Five conduits enter a wall-mounted electrical box through this panel, which closes the box's lower end; not every site uses all five. Measure x from the centre, heights from the underside and depths forward from the inner face of the box's back. The box is 507.6 mm wide inside, and its front plane is at depth 96.8. Its 28 mm side flanges lie in that plane, with ends cut at 45°. The box has 4.1 mm joining holes at height 16: in the back at x 0 and ±179, in each side at depths 16.8 and 79.8. A front cover needs M6 threads at x ±127.5, height 16. Conduits come at depth 48.4: 1 1/4 inch (44 mm hole) at x ±62.5 and ±148, and 1/2 inch (22.2 mm hole) at x 0. An earth lead with an M5 ring lug lands on the rear at x 232, height 16. Indoor use, 500 a year.

Joints are needed on three sides and a cover seat on the fourth, so the panel becomes a tray with four 28 mm flanges. It is galvanised steel, 1.2 mm thick, punched and folded; 500 a year doesn't call for a press tool.

The tray is 507 wide, which leaves 0.3 a side for the scatter of the bends. The flanges stop short of the corners to leave bend reliefs, and the front one is mitred to meet the box's flanges. Its rivet holes are 4.2, slightly over the box's 4.1, to take the blind ends.

Since unused entries must stay closed, the conduit holes are knockouts: cut round except for a tab and sheared 0.6 inward. The largest stay 26 mm from the front and rear faces, clear of the bends. Clinch nuts in 8.7 holes take the cover screws, and a clinched M5 stud takes the earth lug.

The part in CadQuery (millimetres):

```python
"""Bottom panel.

X and Z are the brief's x and height. Y = 0 lies at depth 48.4, with the front toward -Y.
RIVET_OUTS count from the outer face of the box's back, so they are T more than the brief's depths.
"""

import cadquery as cq

WIDTH = 510
DEPTH = 100
T = 1.2  # box and end panels; all sheet is bent to an inside radius of one thickness
COVER_T = 2
BOX_DEPTH = DEPTH - COVER_T
FLANGE = 28  # mitred at the front
MITRE = FLANGE - 2 * T
PANEL_PLAY = 0.3  # at each side of an end panel, for the scatter of four bends
PANEL_X, PANEL_Y = WIDTH / 2 - T - PANEL_PLAY, (BOX_DEPTH - T) / 2  # half sizes over an end panel's flanges
PANEL_OUT = T + PANEL_Y
LONG_FLANGE, SHORT_FLANGE = 498, 2 * PANEL_Y - 5 * T  # lengths along the bends, which leave the corner reliefs
INSET = 16  # rivets and cover screws from the top and bottom edges
FIX_X = 179  # outer columns of rivets in the back
RIVET_XS, RIVET_OUTS = (-FIX_X, 0, FIX_X), (18, 81)
BLIND_HOLE = 4.2  # under the rivets' blind ends, the largest that DIN 7337 allows
POWER_KNOCKOUT, SIGNAL_KNOCKOUT, KNOCKOUT_RISE = 44, 22.2, 0.6  # for 1 1/4 and 1/2 inch conduit
BACK_STUD = 5
CLINCH_HOLE = 8.7  # for the cover's clinch nuts M6
SCREW_PITCH = 255
POWER_TERMINAL = dict(width=16, length=60, high=58, entry=23, bore=11)
SIGNAL_TERMINAL = dict(width=6, length=48, high=40, entry=20, bore=3.5)
BRANCH_W = 22
STOP_W = 9.5
INNER_STOP_X = (3 * SIGNAL_TERMINAL["width"] + STOP_W) / 2
MIDDLE_STOP_X = INNER_STOP_X + STOP_W + 4 * BRANCH_W
OUTER_STOP_X = MIDDLE_STOP_X + STOP_W + 4 * POWER_TERMINAL["width"]
BRANCH_X, UPS_X = (INNER_STOP_X + MIDDLE_STOP_X) / 2, (MIDDLE_STOP_X + OUTER_STOP_X) / 2
KNOCKOUTS = [(x, POWER_KNOCKOUT) for x in (-UPS_X, -BRANCH_X, BRANCH_X, UPS_X)] + [(0, SIGNAL_KNOCKOUT)]
BOND_X = 232  # a stud in each end panel's rear flange


def bent(plane, half):
    """Section of a bent sheet, with a flange at each side."""
    return (
        cq.Workplane(plane)
        .moveTo(-half, FLANGE)
        .lineTo(-half, 2 * T)
        .tangentArcPoint((2 * T, -2 * T))
        .lineTo(half - 2 * T, 0)
        .tangentArcPoint((2 * T, 2 * T))
        .lineTo(half, FLANGE)
        .lineTo(half - T, FLANGE)
        .lineTo(half - T, 2 * T)
        .tangentArcPoint((-T, -T))
        .lineTo(-half + 2 * T, T)
        .tangentArcPoint((-T, T))
        .lineTo(-half + T, FLANGE)
        .close()
    )


def make_tray(bond_x):
    """A tray that lies on its outer face, with its front flange toward -Y."""
    end = LONG_FLANGE / 2
    panel = bent("YZ", PANEL_Y).extrude(LONG_FLANGE / 2, both=True)
    panel = panel.union(bent("XZ", PANEL_X).extrude(SHORT_FLANGE / 2, both=True))

    front = cq.Workplane("XZ", origin=(0, -PANEL_Y, 0))
    mitre = (
        front.polyline([(end, FLANGE - MITRE), (end, FLANGE), (end - MITRE, FLANGE)])
        .close()
        .extrude(-T)
    )
    clinch_holes = (
        front.pushPoints([(-SCREW_PITCH / 2, INSET), (SCREW_PITCH / 2, INSET)])
        .circle(CLINCH_HOLE / 2)
        .extrude(-T)
    )
    panel = panel.cut(mitre).cut(mitre.mirror("YZ")).cut(clinch_holes)

    rear = cq.Workplane("XZ", origin=(0, PANEL_Y, 0))
    rivet_holes = rear.pushPoints([(x, INSET) for x in RIVET_XS]).circle(BLIND_HOLE / 2).extrude(T)
    stud_hole = rear.center(bond_x, INSET).circle(BACK_STUD / 2).extrude(T)
    panel = panel.cut(rivet_holes).cut(stud_hole)

    side_holes = (
        cq.Workplane("YZ")
        .pushPoints([(PANEL_OUT - out, INSET) for out in RIVET_OUTS])
        .circle(BLIND_HOLE / 2)
        .extrude(PANEL_X, both=True)
    )
    return panel.cut(side_holes)


panel = make_tray(BOND_X)
for x, d in KNOCKOUTS:  # cut round but for a tab, and drawn sheared half through
    knockout = cq.Workplane("XY", origin=(x, 0, 0)).circle(d / 2)
    panel = panel.union(knockout.extrude(T + KNOCKOUT_RISE))
    recess = cq.Workplane("XY", origin=(x, 0, 0)).circle(d / 2).extrude(KNOCKOUT_RISE)
    panel = panel.cut(recess)

result = panel
```
